A long rubbing strip for the side of an underwater vehicle's bow. Datum: the axis of a cross tunnel, x forward.
- The tunnel's mouth, 96 mm across, must stay open.
- The hull's radius is 90 mm up to x 273, 86 at x 306, and heads for 76.5 at x 338.
- A removable nose cap begins at x 326 and must come off with the strip left in place.
- Two M4 button-head screws for that cap pass through the strip at x 316, square to the skin, 7 degrees above and below the hull's side. Their heads are 7.6 mm across.
- Yearly need: 40. It meets quays, boats' sides, salt water and sun.

The front end curves in two directions at once, from a 90 mm radius down to about 80, which a bent flat sheet would not follow. So the strip is laser-sintered in black PA12, to the shape of the skin.

- It starts at the rim of the tunnel's mouth, cut to the same circle, and stops 1 mm short of the nose cap.
- It is 46 mm wide and 2 mm thick, wide enough to surround both screw heads.
- The inner face stands 0.05 mm off the skin for adhesive, which holds it along its whole length. The cap's screws can then come out while the strip stays put.
- Flat 8.4 mm seats, 0.3 mm deep, let the button heads bear evenly on the curve.

The model, in CadQuery:

```python
"""Bow strip, drawn on the starboard side. The origin is on the hull's axis, 552 mm aft of the tunnel's axis; x forward, y to port, z up."""

import math
import cadquery as cq

HULL_R = 90
SHELL_SCREW_ANGLES = (173, 187)
NOSE_X = 825
RED_X = 878
NOSE = [(NOSE_X, HULL_R), (858, 86), (890, 76.5), (925, 63), (958, 46), (984, 24), (992, 0)]
RED_SCREW_X = 868
STRIP_W = 46
STRIP_T = 2
SIDE_TUNNEL_X = 552
MOUTH_D = 96

ENDS = [cq.Vector(1, 0), cq.Vector(0, -1)]
SKIN = cq.Edge.makeSpline([cq.Vector(*p) for p in NOSE], ENDS)


def polar(r, angle):
    return r * math.cos(math.radians(angle)), r * math.sin(math.radians(angle))


def radial(x, angle, r):
    """A place on the hull: z points outward, x forward."""
    return cq.Location(cq.Plane((x, *polar(r, angle)), (1, 0, 0), (0, *polar(1, angle))))


def on_nose(x, angle, out=0):
    """A place on the curved nose: z is square to the skin."""
    t = min((k / 400 for k in range(400)), key=lambda t: abs(SKIN.positionAt(t).x - x))
    p, way = SKIN.positionAt(t), SKIN.tangentAt(t)
    slope = math.degrees(math.atan2(-way.y, way.x))
    return radial(p.x, angle, p.y) * cq.Location((0, 0, 0), (0, 1, 0), slope) * cq.Location((0, 0, out))


def ogive(out):
    """The nose as a solid, with its outline outside the skin."""
    spots = [(SKIN.positionAt(k / 14), SKIN.tangentAt(k / 14)) for k in range(15)]
    points = [(p.x - t.y * out, p.y + t.x * out) for p, t in spots]
    return (
        cq.Workplane("XY")
        .spline(points, tangents=ENDS)
        .lineTo(NOSE_X, 0)
        .close()
        .revolve(360, (0, 0, 0), (1, 0, 0))
    )


RED_SCREWS = [on_nose(RED_SCREW_X, a, STRIP_T - 0.3) for a in SHELL_SCREW_ANGLES]

sleeve = (
    cq.Workplane("YZ", origin=(SIDE_TUNNEL_X, 0, 0))
    .circle(HULL_R + STRIP_T)
    .circle(HULL_R + 0.05)
    .extrude(NOSE_X - SIDE_TUNNEL_X)
)
block = cq.Workplane("XY", origin=(SIDE_TUNNEL_X, -100, -STRIP_W / 2)).box(
    RED_X - 1 - SIDE_TUNNEL_X, 100, STRIP_W, centered=False
)
mouth = cq.Workplane("XZ", origin=(SIDE_TUNNEL_X, 0, 0)).circle(MOUTH_D / 2).extrude(100)

part = ogive(STRIP_T).cut(ogive(0.05)).union(sleeve).intersect(block).cut(mouth)

for at in RED_SCREWS:
    plane = cq.Plane(at)
    part = part.cut(cq.Workplane(plane).circle(4.5 / 2).extrude(-4))
    part = part.cut(cq.Workplane(plane).circle(8.4 / 2).extrude(2))

result = part
```
